- Two a year, one for each side of a field robot's front post.
- Each carries an infrared distance sensor that looks forward and outward at 45°, into the crop ahead.
- Post: 20 mm profile whose side face has a 6 mm upright slot for M4 slot nuts. Datum: the slot's centre line at the sensor's height.
- Sensor: two M3 holes 37 mm apart, to lie level; body 29.5 x 13 mm, 13.5 mm deep.
- Room: a hood begins 10 mm ahead of the datum. Another bracket begins 21 mm above it on the post and 24 mm above it beside the post. A box stands 49.5 mm behind the datum, from 31 mm below it to 17 mm above, and reaches 39 mm out from the post's side face. The box's screw heads stand 2.4 mm proud, 34 mm out from that face, 26 mm below the datum and 12 mm above.
- Stalks strike it as the robot drives: 50 N at its far end. The sensor's lens must not take the blow.
- The height is reset by hand through the season.
- Rain, dust.

The sensor has to stand out behind the post, facing forward, so the bracket is a tab on the post and a wing bent off it at 45°.

The far end is 52 mm from the bend, so 50 N gives 2,600 N mm there. The neck is 32 mm wide. In 1.5 mm sheet that would be 217 MPa, above the yield of 5052-H32; in 2.5 mm it is 78 MPa. I use 2.5 mm, cut by laser and bent.

The wing's upper and lower edges are bent forward into a channel 44 mm high. These lips stand just over 1 mm ahead of the lens, so a stalk meets metal first, and the upper one sheds rain.

Two M4 screws, 18 mm apart in the slot, keep the bracket from turning. The tab ends 8 mm ahead of the slot's centre, clear of the hood. The sensor's M3 nuts, on the back of the wing, reach 47.4 mm behind the slot's centre and clear the box by 2 mm. Set 26 mm lower, the outer nut would touch the head of a box screw, so that height is passed over. The same piece turned over serves the other side.

The model, in CadQuery:

```python
"""Slant bracket. The origin is the datum, on the post's side face: x points to the rear, z away from the post, and y up or, on the other side, down."""

import math
import cadquery as cq

CLEAR = {3: 3.4, 4: 4.5, 5: 5.5, 6: 6.6}  # ISO 273 clearance holes
THICK_SHEET = 2.5
RANGER_EARS = 37
SLANT = 45
VISOR_OUT = 17
WING_TAB, WING_NECK, WING_BEND, WING_L, WING_H, WING_FREE = 8, 32, 9, 52, 44, 6  # slanted ranger's bracket
WING_SCREWS = [(0, -9), (0, 9)]
WING_RANGER = WING_FREE + (WING_L - WING_FREE) / 2


def punch(diameter, places, reach):
    """Round pins that cut holes through a sheet that lies within reach of the XY plane."""
    return cq.Workplane("XY").pushPoints(places).circle(diameter / 2).extrude(reach, both=True)


def trough(width, bottom, radius):
    """Block along the wing with its two lower long edges rounded."""
    return (
        cq.Workplane("XY", origin=(WING_FREE, 0, bottom))
        .box(WING_L - WING_FREE, width, VISOR_OUT - 1 + THICK_SHEET / 2, centered=(False, True, False))
        .edges("|X and <Z")
        .fillet(radius)
    )


RANGER_SCREWS = [(s * RANGER_EARS / 2, 0) for s in (-1, 1)]
WING = cq.Location((WING_BEND, 0, THICK_SHEET / 2), (0, -SLANT, 0))  # the middle of the slanted web, from the bend outward

set_back = 1.5 * THICK_SHEET * math.tan(math.radians(SLANT / 2))

channel = (
    trough(WING_H, -THICK_SHEET / 2, 2 * THICK_SHEET)
    .cut(trough(WING_H - 2 * THICK_SHEET, THICK_SHEET / 2, THICK_SHEET))
    .edges("|Y and >Z")
    .fillet(4)
)
neck = cq.Workplane("XY", origin=(set_back, 0, 0)).box(
    WING_FREE - set_back, WING_NECK, THICK_SHEET, centered=(False, True, True)
)
channel = channel.union(neck).cut(
    punch(CLEAR[3], [(WING_RANGER + x, y) for x, y in RANGER_SCREWS], THICK_SHEET)
)

tab = (
    cq.Workplane("XY", origin=(-WING_TAB, 0, 0))
    .box(WING_TAB + WING_BEND - set_back, WING_NECK, THICK_SHEET, centered=(False, True, False))
    .edges("|Z and <X")
    .fillet(4)
)
bend = (
    cq.Workplane("YZ", origin=(WING_BEND - set_back, 0, 0))
    .center(0, 0)
    .moveTo(0, THICK_SHEET / 2)
    .rect(WING_NECK, THICK_SHEET)
    .revolve(SLANT, (0, 2 * THICK_SHEET), (-1, 2 * THICK_SHEET))
)
bracket = (
    tab.union(bend)
    .union(cq.Workplane(obj=channel.val().moved(WING)))
    .cut(punch(CLEAR[4], WING_SCREWS, THICK_SHEET))
)

result = bracket
```
